- Covers the wire side of a 28-way socket on a printer's beam and keeps tugs on two cables away from its joints.
- Datum: middle of the socket's 22 x 14 mm window, on the beam's front face.
- The cores come out forward and must turn up. They join a 7 mm loom and a 2.4 mm sensor lead, which leave upward side by side, 1.2 mm left and 3.5 mm right of the middle.
- The beam has two 3.4 mm holes, for screws from behind: 15.5 left and 13 below, 15.5 right and 13 above.
- Free face on the beam: 21 mm left, 30 mm right, 18 mm up, 22 mm down.
- 24 V. The loom flexes with every move of the head.
- One per machine, 300 a year.

A cover alone would leave the joints to take each tug, so this one also clamps the cables. It is printed in PA12, which insulates, and needs no tool for its grooves.

The box is 41 x 36 mm and 11 mm deep, with 2 mm walls. That leaves 9 mm in front of the beam for the cores to turn upward. The front edges are chamfered by 1 mm.

At the upper wall a saddle 16 mm wide and 6 mm thick has a round-bottomed groove for each cable. Both grooves are 0.3 mm shallower than their cables, 6.7 mm for the loom and 2.1 mm for the lead. Tightening the box presses both sheaths on the beam, without a separate clamp.

Two posts, 7 mm square, stand in opposite corners over the beam's holes. The screws come from behind and bite into 2.3 mm pilots 9 mm deep, so the front stays plain.

The model, in OpenSCAD:

```openscad
// Junction box. The cores turn up in it from the socket. Its saddle presses their sheaths on the beam.

$fn = 96;
eps = 0.01;

PILOT = 2.3;
HEAD_LOOM_D = 7;
LEAD_D = 2.4;
JUNCTION_SIZE = [41, 11, 36];
JUNCTION_SCREWS = [[-15.5, -13], [15.5, 13]];
JUNCTION_WAYS = [[-1.2, HEAD_LOOM_D], [3.5, LEAD_D]];  // place and diameter of the head's loom and the level sensor's lead
CABLE_GRIP = 0.3;

w = JUNCTION_SIZE[0];
d = JUNCTION_SIZE[1];
h = JUNCTION_SIZE[2];

module block(xs, ys, zs) {
    translate([xs[0], ys[0], zs[0]])
        cube([xs[1] - xs[0], ys[1] - ys[0], zs[1] - zs[0]]);
}

module shell() {
    difference() {
        hull() {
            block([-w / 2, w / 2], [1 - d, 0], [-h / 2, h / 2]);
            block([1 - w / 2, w / 2 - 1], [-d, 0], [1 - h / 2, h / 2 - 1]);
        }
        block([2 - w / 2, w / 2 - 2], [2 - d, eps], [2 - h / 2, h / 2 - 2]);
    }
}

module cable_ways() {
    lead_side = JUNCTION_WAYS[1][0] - LEAD_D / 2;
    linear_extrude(h / 2 + eps) {
        for (way = JUNCTION_WAYS) {
            x = way[0];
            size = way[1];
            translate([x, CABLE_GRIP - size / 2]) {
                circle(d = size);
                translate([-size / 2, 0]) square([size, size / 2]);
            }
        }
        translate([lead_side - eps, CABLE_GRIP - LEAD_D / 2])
            square([2 * eps, LEAD_D / 2]);
    }
}

difference() {
    union() {
        shell();
        for (p = JUNCTION_SCREWS)
            block([p[0] - 3.5, p[0] + 3.5], [2 - d - eps, 0], [p[1] - 3.5, p[1] + 3.5]);
        block([-8, 8], [2 - d - eps, 0], [h / 2 - 6, h / 2]);
    }
    for (p = JUNCTION_SCREWS)
        translate([p[0], eps, p[1]])
            rotate([90, 0, 0])
                cylinder(d = PILOT, h = 9 + eps);
    cable_ways();
}
```
